The palm bar of a wearable toy hand slides 40 mm along the inside of a side wall and is clamped there by a hand-turned key; this block connects bar, wall and key at the left end. Take the key's axis as datum. The wall's inner face leans 1°, and the bar's end face is parallel to the hand's length, 9.4 mm inward at the axis. From the bar come two pins, 4.45 mm thick and 5 mm long, 9.5 mm below the axis and 6 mm to each side. The key has a right-hand moulded thread, 7 mm outside, 4.8 mm at the root and 2.5 mm pitch, cut by two flats 4.6 mm apart, and pulls outward with about 40 N. Through the wall's slot reach two prongs of the outer clamp, 3.2 × 7.3 mm, centred 7.5 mm to each side of the axis and 4.6 mm deep beyond the wall. One per toy, 100,000 a year.

The block is a nut that also keeps the bar from turning. It is an ABS moulding, 33 mm long, hollow toward the wall with 1.6 mm sides and a 2.6 mm floor against the bar. Its bearing rim leans 1° with the wall, so it doesn't rock when clamped.

Two 4.4 mm sockets take the bar's pins with a light press. Two slots of 3.4 × 7.4 mm take the prongs, so the block and the outer clamp travel together.

The key's thread runs in a single ridge of 330°. With less than a full turn, two core pins can meet along the hole and form it, and no core has to be unscrewed. The ridge is about 2 mm wide at its foot. The key's flats leave it two arcs of thread, which bear on 135 to 165° of the ridge, depending on where its gap lies: 40 N on 17 to 20 mm² is 2 to 2.4 MPa of shear, still low for ABS.

The outline is symmetrical. The face toward the bar is stepped, and only its channel from the key's hole toward the wrist makes the block one of a handed pair; the thread stays right-handed.

CAD program (build123d, mm):

```python
"""Slide block left.

z runs outward along the key's axis, from 2.4 mm outside the wall's inner face; y points up and, in the finished block, x toward the wrist.
"""

import math
from build123d import *

WALL, DRAFT = 1.6, 1
PLAY = 0.3  # on the diameter of a running pin
FLANK, BACKLASH, NUT_SWEEP = 30, 0.2, 330  # of moulded threads; a nut has less than one turn, so that two core pins form it
PLATE_WALL = 2
PLATE_HALF = 62
WING_TOP = -10
KEY_Z = -32
RACK_SEAT = 62.8
KEY_D = 7
KEY_ROOT = 4.8
KEY_PITCH = 2.5
KEY_NUT = -7
PRONG_AT = 7.5
SLOT_W = 7.4
BLOCK_FLOOR, BLOCK_STEP, BLOCK_LIP, BLOCK_BEVEL, SOCKET_MOUTH = 2.6, 1.2, -11.7, 2.6, 7.2
PALM_HALF, PALM_DROP, PALM_PIN_D, PALM_PIN_AT, PALM_PIN_L = 51, 9.5, 4.4, 6, 5


def rect(x0, x1, y0, y1, r=0):
    return [(x0, y0, r), (x1, y0, r), (x1, y1, r), (x0, y1, r)]


def corners(points):
    """Each corner with the directions that lead into it and out of it, and its radius."""
    spots = [Vector(*p[:2]) for p in points]
    for k, (spot, p) in enumerate(zip(spots, points)):
        yield spot, (spot - spots[k - 1]).normalized(), (spots[(k + 1) % len(spots)] - spot).normalized(), p[2] if len(p) > 2 else 0


def leftward(points, by):
    moved = []
    for spot, a, b, r in corners(points):
        shift = Vector(-a.Y - b.Y, a.X + b.X) * (by / (1 + a.dot(b)))
        moved.append((spot.X + shift.X, spot.Y + shift.Y, r and max(r - by * math.copysign(1, a.cross(b).Z), 0.1)))
    return moved


def inset(points, by):
    area = sum(p[0] * q[1] - q[0] * p[1] for p, q in zip(points, points[1:] + points[:1]))
    return leftward(points, by if area > 0 else -by)


def sides(points, z):
    """The lines and arcs of an outline at height z."""
    turns, up = [], Vector(0, 0, z)
    for spot, a, b, r in corners(points):
        half = math.radians(a.get_angle(b)) / 2
        reach = r * math.tan(half)
        turns.append((spot - a * reach + up, r and spot + (b - a).normalized() * (r / math.cos(half) - r) + up, spot + b * reach + up))
    edges = []
    for (start, middle, end), following in zip(turns, turns[1:] + turns[:1]):
        edges += [Edge.make_three_point_arc(start, middle, end)] if isinstance(middle, Vector) else []
        edges.append(Edge.make_line(end, following[0]))
    return edges


def lofted(levels):
    """A solid through outlines at several heights [(z, outline), ...], with straight flanks."""
    rings = [sides(points, z) for z, points in levels]
    faces = [Face(Wire(rings[0])), Face(Wire(rings[-1]))]
    for low, high in zip(rings, rings[1:]):
        for a, b in zip(low, high):
            flat = a.geom_type == GeomType.LINE and (a % 0).cross(b % 0).length < 1e-9
            faces += [Face(Wire.make_polygon([a @ 0, a @ 1, b @ 1, b @ 0]))] if flat else Shell.make_loft([Wire([a]), Wire([b])], True).faces()
    return Solid(Shell(faces))


def lean(height, draft=DRAFT):
    return abs(height) * math.tan(math.radians(draft))


def pad(points, z0, z1, draft=DRAFT):
    """An outline drawn from z0 to z1, narrowing by its draft."""
    return lofted([(z0, points), (z1, inset(points, lean(z1 - z0, draft)))])


def pocket(points, z0, z1, radius, draft=DRAFT):
    """A pad whose edges are rounded at z1."""
    solid = pad(points, z0, z1, draft)
    return solid.fillet(radius, solid.edges().filter_by_position(Axis.Z, z1 - 0.01, z1 + 0.01))


def post(at, d, z0, z1, draft=0):
    """A round post or hole from z0 to z1."""
    plane, high = Plane((*at[:2], z0), x_dir=(1, 0, 0), z_dir=(0, 0, z1 - z0)), abs(z1 - z0)
    return Solid.make_cone(d / 2, d / 2 - lean(high, draft), high, plane) if draft else Solid.make_cylinder(d / 2, high, plane)


def block(x0, x1, y0, y1, z0, z1):
    return Solid.make_box(abs(x1 - x0), abs(y1 - y0), abs(z1 - z0), Plane((min(x0, x1), min(y0, y1), min(z0, z1))))


def turned(profile):
    """A profile of (radius, z) corners revolved about z."""
    return Solid.revolve(Plane.XZ * Face(Wire(sides(profile, 0))), 360, Axis.Z)


def cut(*solids):
    add(solids, mode=Mode.SUBTRACT)


def helical(section, pitch, z, start, end):
    """A section of (radius, height) corners swept along a right-hand helix from one angle to another; it passes +x at z."""
    path = Wire([Edge.make_helix(pitch, pitch * (end - start) / 360, section[0][0])])
    return Pos(0, 0, z + pitch * start / 360) * Rot(0, 0, start) * Solid.sweep(Plane.XZ * Face(Wire(sides(section, 0))), path, is_frenet=True)


def ridge(d, root, pitch, foot, crest):
    """The section of a thread between the radii of its foot and its crest."""
    wide, narrow = ((pitch - BACKLASH) / 4 + way * lean(r - (d + root) / 4, FLANK) for r, way in ((foot, 1), (crest, -1)))
    return [(foot, -wide), (crest, -narrow), (crest, narrow), (foot, wide)]


def nut_bore(d, root, pitch, nut, z0, z1):
    """The hole of a moulded nut from z0 to z1."""
    r = (d + PLAY) / 2
    hole = turned([(0, z0), (r + lean(nut - z0, 0.6), z0), (r, nut - pitch), (r, nut + pitch), (r + lean(z1 - nut, 0.6), z1), (0, z1)])
    return hole - helical(ridge(d, root, pitch, r + 0.1, (root + PLAY) / 2), pitch, nut, -NUT_SWEEP / 2, NUT_SWEEP / 2)


WALL_INSIDE = PLATE_HALF + lean(WING_TOP - KEY_Z) - PLATE_WALL - RACK_SEAT
BLOCK_PLAN = [(-16.5, 8, 1.5), (-16.5, -14, 5), (0, -18, 30), (16.5, -14, 5), (16.5, 8, 1.5)]
BLOCK_BACK, BLOCK_TAB = PALM_HALF - RACK_SEAT, 11.3
KEY_THREAD = (KEY_D, KEY_ROOT, KEY_PITCH, KEY_NUT)


def wall_side(depth):
    """Beyond the drafted inside of the plate's wall, on which the slide block bears."""
    return Pos(0, 0, WALL_INSIDE) * Rot(-DRAFT, 0, 0) * block(-40, 40, -40, 40, 0, depth)


def block_steps():
    """Sunk into the face toward the palm bar: the lower lip, a stepped channel from the key's hole to the rear, and the mouths of the sockets."""
    return [pad(rect(-20, 20, -25, BLOCK_LIP), BLOCK_BACK, BLOCK_BACK + BLOCK_STEP, 15),
            pad(rect(-20, 0, -3.6, 3.6), BLOCK_BACK, BLOCK_BACK + 0.5, 30), pad(rect(-20, 0, -2.2, 2.2), BLOCK_BACK, BLOCK_BACK + BLOCK_STEP, 15),
            *(post((side * PALM_PIN_AT, -PALM_DROP), SOCKET_MOUTH + 0.6, BLOCK_BACK, BLOCK_BACK + WALL, 20) for side in (1, -1))]


left = True

top, floor, rim = BLOCK_PLAN[0][1], BLOCK_BACK + BLOCK_FLOOR, WALL_INSIDE + 0.5
foot = inset(BLOCK_PLAN, lean(rim - BLOCK_BACK))
with BuildPart() as slide:
    add(lofted([(rim, BLOCK_PLAN), (BLOCK_BACK + BLOCK_BEVEL, inset(BLOCK_PLAN, lean(rim - BLOCK_BACK - BLOCK_BEVEL))), (BLOCK_BACK, [(x, min(y, top - BLOCK_BEVEL), r) for x, y, r in foot])]))
    add(pad(rect(-11, 11, top - 1, BLOCK_TAB, 0.6), rim, WALL_INSIDE - 2))
    cut(pocket([(x, y, max(r, 1.2)) for x, y, r in inset(BLOCK_PLAN, WALL)], rim, floor, 0.8))
    add(post((0, 0), KEY_D + 3.6, floor - 0.5, rim, DRAFT))
    for side in (1, -1):
        socket = side * PALM_PIN_AT, -PALM_DROP
        add(post(socket, PALM_PIN_D + 3.4, floor - 0.5, BLOCK_BACK + PALM_PIN_L + 1, DRAFT))
        cut(post(socket, PALM_PIN_D, BLOCK_BACK, BLOCK_BACK + PALM_PIN_L - 0.5), post(socket, PALM_PIN_D + 0.5, 0, BLOCK_BACK + PALM_PIN_L - 0.5, DRAFT))
        add(pad(rect(side * (PRONG_AT - 4.5), side * (PRONG_AT + 3.2), -SLOT_W / 2 - 1.5, SLOT_W / 2 + 1.5, 1.5), floor - 0.5, rim))
        cut(pad(rect(side * (PRONG_AT - 1.7), side * (PRONG_AT + 1.7), -SLOT_W / 2, SLOT_W / 2, 0.8), rim, floor, 0.5))
    cut(*block_steps(), wall_side(5))
    if left:
        mirror(about=Plane.YZ, mode=Mode.REPLACE)
    cut(nut_bore(*KEY_THREAD, BLOCK_BACK, 0))

result = slide.part
```
